- Carries one payload rail under a drone's lower plate; two hangers share a rail.
- Datum: the plate's underside, z = 0, on the rail's centreline. The rail's axis runs level at z = -34 mm.
- The rail sits in a rubber grommet: body 14 mm across and 6 mm long, between lips 16 mm across.
- The plate is 2.5 mm thick, with two 3.2 mm holes 16 mm apart, square to the rail. M3 x 8 screws come from above.
- Load: 20 N down, half of a 2 kg payload at 2 g, all on one hanger. Sideways, 10 N at the rail.
- Used outdoors, dry. Make 1,200 a year.

With 20 N to carry, stiffness at the plate and easy machining decide the shape. The hanger is a flat profile milled from 6 mm 6061-T6, the thickness the grommet's lips fit over.

A ring 18 mm outside and 14 mm inside holds the grommet. Its two 2 mm walls share the load at about 1 MPa. The top is 24 mm wide, which leaves 2.5 mm of metal outside each M3 thread. Sideways load tips the hanger with 10 × 34 = 340 N mm, and the screws, 16 mm apart, answer with about 21 N.

The threads are 7 mm deep for 5.5 mm of screw. Between them an 8 x 19 mm slot saves mass. It leaves 2.5 mm beside each thread and 3.5 mm above the grommet's bore. Its round ends let a smaller cutter run round it in the same set-up as the outline.

The model, in build123d:

```python
"""Rail hanger."""

from math import acos, atan2, cos, degrees, hypot, radians, sin, tan
from build123d import *

TAP_DRILL = {2.5: 2.05, 3: 2.5, 4: 3.3, 5: 4.2}
THREAD_DEPTH = 7  # blind M3 threads
RUN_OUT = 1.5  # drilled beyond a blind thread
RAIL_DROP = 34
HANGER_T = 6
HANGER_W = 24
HANGER_RING = 18
HANGER_SHOULDER = 14
HANGER_SCREWS = 16
HANGER_WINDOW = (8, 19)
GROMMET_D = 14
DOWN = (Align.CENTER, Align.CENTER, Align.MAX)


def polar(radius, angle, centre=(0, 0)):
    return centre[0] + radius * cos(radians(angle)), centre[1] + radius * sin(radians(angle))


def touch(point, radius, side, centre=(0, 0)):
    """Where a line from the point touches a circle."""
    dx, dy = point[0] - centre[0], point[1] - centre[1]
    return polar(radius, degrees(atan2(dy, dx) + side * acos(radius / hypot(dx, dy))), centre)


def outline(points):
    """A polygon in the sketch, whichever way round its corners are listed."""
    area = sum(a[0] * b[1] - b[0] * a[1] for a, b in zip(points, [*points[1:], points[0]]))
    return Polygon(*(points if area > 0 else points[::-1]), align=None)


def bore(diameter, depth):
    Cylinder(diameter / 2, depth, align=DOWN, mode=Mode.SUBTRACT)


def drilled_bore(diameter, depth):
    bore(diameter, depth)
    with Locations((0, 0, -depth)):
        Cone(0, diameter / 2, diameter / 2 / tan(radians(59)), align=DOWN, mode=Mode.SUBTRACT)


def blind_thread(size=3, depth=THREAD_DEPTH):
    bore(size, depth)
    drilled_bore(TAP_DRILL[size], depth + RUN_OUT)


ring = (0, -RAIL_DROP)
half = [(HANGER_W / 2, 0), (HANGER_W / 2, -HANGER_SHOULDER), touch((HANGER_W / 2, -HANGER_SHOULDER), HANGER_RING / 2, -1, ring)]
with BuildPart() as hanger:
    with BuildSketch(Plane.XZ):
        outline(half + [(-x, z) for x, z in half[::-1]])
        with Locations(ring):
            Circle(HANGER_RING / 2)
            Circle(GROMMET_D / 2, mode=Mode.SUBTRACT)
        with Locations((0, -HANGER_SHOULDER)):
            SlotOverall(HANGER_WINDOW[1], HANGER_WINDOW[0], rotation=90, mode=Mode.SUBTRACT)
    extrude(amount=HANGER_T / 2, both=True)
    with GridLocations(HANGER_SCREWS, 0, 2, 1):
        blind_thread()

result = hanger.part
```
